Round the mouth of a welded stainless vacuum chamber in a drying oven, 1,000 a year, goes a flange that holds the shell's shape, seats the door's gasket and hangs the chamber in its cabinet. The shell is 425 × 355 mm outside with R28 corners and stands 11.2 mm ahead of the flange's front face, where the gasket covers a 9 mm band and brings 16 kN from the glass under vacuum; eight ribs, 80 mm either side of each wall's middle, butt on the rear and push inward with about 2.6 kN each (0.1 N/mm² × 150 × 346 mm / 2). From the shell's axis, M5 screws enter from the front at ±150, ±204 mm and carry 370 N, a turning latch hook comes within 243.3 mm on the left, and 6 mm thick hinge pads, which overlap the flange in depth, begin 233 mm to the right, 212 mm above and below.

The ribs push the mouth inward, so the flange works as a frame loaded on edge. I cut it by laser from 8 mm plate, in 304 to weld to the chamber. At 483 × 425 mm it leaves a border 29 mm wide at the sides and 35 mm above and below, and clears the latch hook by 1.8 mm.

The gasket's load is mild: 16 kN round 1.54 m is about 10.5 N/mm, and 4.4 mm from the shell it bends the plate with 6 × 10.5 × 4.4 / 8² = 4 MPa. The thickness also gives the M5 screws 1.6 diameters of thread, with no nuts inside the insulation.

The opening stands 1 mm off the shell, a gap which the weld fills. A 30 mm land at the middle of each side comes within 0.15 mm and centres the springy walls.

The outer corners have a 20 mm radius, because square ones would strike the hinge pads.

The model, in FreeCAD:

```python
"""Chamber flange."""

import FreeCAD as App
import Part
from FreeCAD import Vector

ROOM_W = 419
ROOM_H = 349
ROOM_R = 25
WALL = 3
SHELL_W = ROOM_W + 2 * WALL
SHELL_H = ROOM_H + 2 * WALL
FLANGE_W = 483
FLANGE_H = 425
FLANGE_T = 8
FLANGE_HOLES = [(x, y) for x in (-150, 150) for y in (-204, 204)]
FLANGE_GAP, FLANGE_LAND = 1, 30  # the seam closes the gap; a land at the springy middle of each wall keeps it even


def box(w, h, t):
    return Part.makeBox(w, h, t, Vector(-w / 2, -h / 2, 0))


def plate(w, h, t, r, holes=(), d=0):
    p = box(w, h, t)
    p = p.makeFillet(r, [e for e in p.Edges if e.BoundBox.ZLength > t / 2])
    if holes:
        p = p.cut([Part.makeCylinder(d / 2, t, Vector(x, y, 0)) for x, y in holes])
    return p


p = plate(FLANGE_W, FLANGE_H, FLANGE_T, 20, FLANGE_HOLES, 5)

gap = plate(SHELL_W + 2 * FLANGE_GAP, SHELL_H + 2 * FLANGE_GAP, FLANGE_T, ROOM_R + WALL + FLANGE_GAP)
gap = gap.cut([box(FLANGE_W, FLANGE_LAND, FLANGE_T), box(FLANGE_LAND, FLANGE_W, FLANGE_T)])
opening = plate(SHELL_W + 0.3, SHELL_H + 0.3, FLANGE_T, ROOM_R + WALL)

result = p.cut(gap).cut(opening).removeSplitter()
Part.show(result)
```
